A ride's base turns on a toothed ring that is bolted to a round steel floor plate, 1240 mm across, and something fixed to that plate must keep fingers from the teeth. Measured from the turning axis and the plate's top, the teeth reach a radius of 254 mm and a height of 52 mm, and a pinion on the turning frame sweeps out to 354 mm; the turning skirt's flat walls come as near as 410 mm, with their lower edge 22 mm up, and parts of the frame pass overhead, at 58 mm out to a radius of 386 mm and at 68 mm beyond that. Between those parts it is open up to a tray at 125 mm. The flat walls end at a radius of 631 mm, where three hollow arms of the skirt run out past the plate's edge, 62 mm above the floor. A fence stands 1900 mm from the axis, and a switch on its gate cuts the drives. The guard is used indoors, carries no load but a knock from a shoe or broom, and 100 are needed a year.

The straight way in is the 22 mm slot under the skirt, and a plain upright hoop just inside the skirt stands across it. I roll it from 63.5 x 2 mm flat bar in S235, butt weld the ends and weld it to the plate. A ring cut from thick plate would waste nearly all of it.

The outside is 808 mm. That leaves 6 mm to the skirt where the walls come nearest, and, on the inside, 16 mm to the low part of the frame and 48 mm to the pinion. Towards the ends of the flat walls the gap widens to 227 mm, and only the height hinders a finger there: the bar stands 41 mm above the skirt's lower edge and 11.5 mm above the teeth. It still passes 4.5 mm under the frame. The next stock width up, 70 mm, would strike it.

The hoop stops a finger that is poked straight in, but not a hand that reaches over it. A hand gets in under the arms, finds 61 mm of room above the hoop, and meets the teeth 148 mm further in. As the base turns, the flat walls also close on the hoop, from 227 mm to 6 mm, and would crush a finger. A higher bar can't pass under the frame, so the fence has to do this guarding: the base may be driven only with the gate shut and nobody but the belted rider inside, and the gate's switch must be tried before the first ride. When the base is turned by hand for service, hands stay out from under the skirt.

2 mm is enough, since a closed hoop welded along its foot is stiff against a knock.

CAD program (CadQuery, mm):

```python
"""Guard ring. A hoop behind the skirt, which bars the straight way to the gear teeth."""

import cadquery as cq

GUARD_R, GUARD_T, GUARD_H = 403, 2, 63.5

result = (
    cq.Workplane("XY")
    .circle(GUARD_R + GUARD_T / 2)
    .circle(GUARD_R - GUARD_T / 2)
    .extrude(GUARD_H)
)
```
